Needed: the hollow spindle of an encoder, clamped on the rear end of a motor's shaft. It carries a glass code disc whose face must run true, because the reading gap is 0.08 mm. Datum is its front end; depths run rearward.

The shaft offers a stub of 7.99 mm, 11.5 mm long, a 10 mm shoulder at 0 and a tapped M4 hole in the stub's end. An M4 x 20 cap screw clamps from the rear.

Two bearings of 10 mm bore, with a 1 mm shim between, fill the length from 4 to 15. Their inner rings are 12.9 mm across outside. The disc has a 10.2 mm bore and its front face lies at 17; it is centred under a camera, then bonded.

A fixed board with an 11 mm hole lies from 20 to 21.6. From behind it, someone must turn the hub to the motor's magnets and hold it while the screw is tightened. 30,000 a year.

Bearing seat, stub bore, clamping face and the disc's seat must agree with each other, so all four are turned in one chucking, the disc's seat with a grooving tool behind the flange. Free-cutting 303 stainless suits that and won't rust beside the optics.

The seat is 9.97 mm, with 0.03 mm for retaining compound. At 15 mm a collar 12.5 mm across stops the bearings and touches only the inner ring. A flange 17 mm across follows, and its rear face gives the disc a wide, square seat to be bonded to.

The bore is 8 mm and ends at 12.5 mm, 1 mm past the stub. So the screw pulls the front end onto the shaft's shoulder, and the bore never bottoms on the stub. From there a 4.5 mm hole takes the screw.

The hub is 25 mm long and stands 3.4 mm out behind the board, with 0.5 mm of air in the board's hole. Two flats, 8 mm across and 3 mm long, take a thin spanner there.

CAD program (build123d, mm):

```python
"""Encoder hub. Its front end, at z = 0, is clamped against the shaft's shoulder; depths run rearward, along -Z."""

from build123d import *

LEAD_IN = 0.4
CLEAR = {2: 2.2, 2.5: 2.8, 3: 3.4, 4: 4.5}
FRONT_L = 12
HOUSING_L = 54
STUB_D = 8
REAR_AT = -FRONT_L - HOUSING_L
REAR_L = 10
REAR_PILOT_L = 4
REAR_BACK = REAR_L + REAR_PILOT_L
FLEX_AT = REAR_AT - REAR_BACK
FLEX_RISE = 4
ENCODER_AT = FLEX_AT - FLEX_RISE
ENCODER_BEARING, GLUE_PLAY = (10, 19, 5), 0.03  # 6800
SHIM_T = 1  # between the inner rings; chosen in steps of 0.02, it sets the reading gap
ENCODER_LIP_T = 1.5
HUB_AT = -81.5
HUB_COLLAR_D, HUB_COLLAR_L, HUB_FLANGE_D, HUB_FLANGE_T = 12.5, 1, 17, 1
HUB_COLLAR = HUB_AT - ENCODER_AT + ENCODER_LIP_T + 2 * ENCODER_BEARING[2] + SHIM_T
HUB_L, HUB_BORE_L = 25, 12.5
HUB_FLATS, HUB_FLATS_L = 8, 3  # behind the board: the hub is turned to the magnets by them, and held while its screw is tightened


def half_section(*points):
    """A section of (radius, z) points, to be revolved about Z."""
    with BuildSketch(Plane.XZ) as section:
        Polygon(*points, align=None)
    return section.sketch


r, bore_r, edge = (ENCODER_BEARING[0] - GLUE_PLAY) / 2, STUB_D / 2, LEAD_IN / 2
flange = HUB_COLLAR + HUB_COLLAR_L
with BuildPart() as hub:
    revolve(half_section((bore_r + edge, 0), (r - edge, 0), (r, -edge), (r, -HUB_COLLAR), (HUB_COLLAR_D / 2, -HUB_COLLAR), (HUB_COLLAR_D / 2, -flange), (HUB_FLANGE_D / 2, -flange), (HUB_FLANGE_D / 2, -flange - HUB_FLANGE_T),
                         (r, -flange - HUB_FLANGE_T), (r, edge - HUB_L), (r - edge, -HUB_L), (CLEAR[4] / 2, -HUB_L), (CLEAR[4] / 2, -HUB_BORE_L), (bore_r, -HUB_BORE_L), (bore_r, -edge)), Axis.Z)
    with Locations((0, 0, -HUB_L)):
        with PolarLocations(HUB_FLATS / 2, 2):
            Box(r, 2 * r, HUB_FLATS_L, align=(Align.MIN, Align.CENTER, Align.MIN), mode=Mode.SUBTRACT)

result = hub.part
```
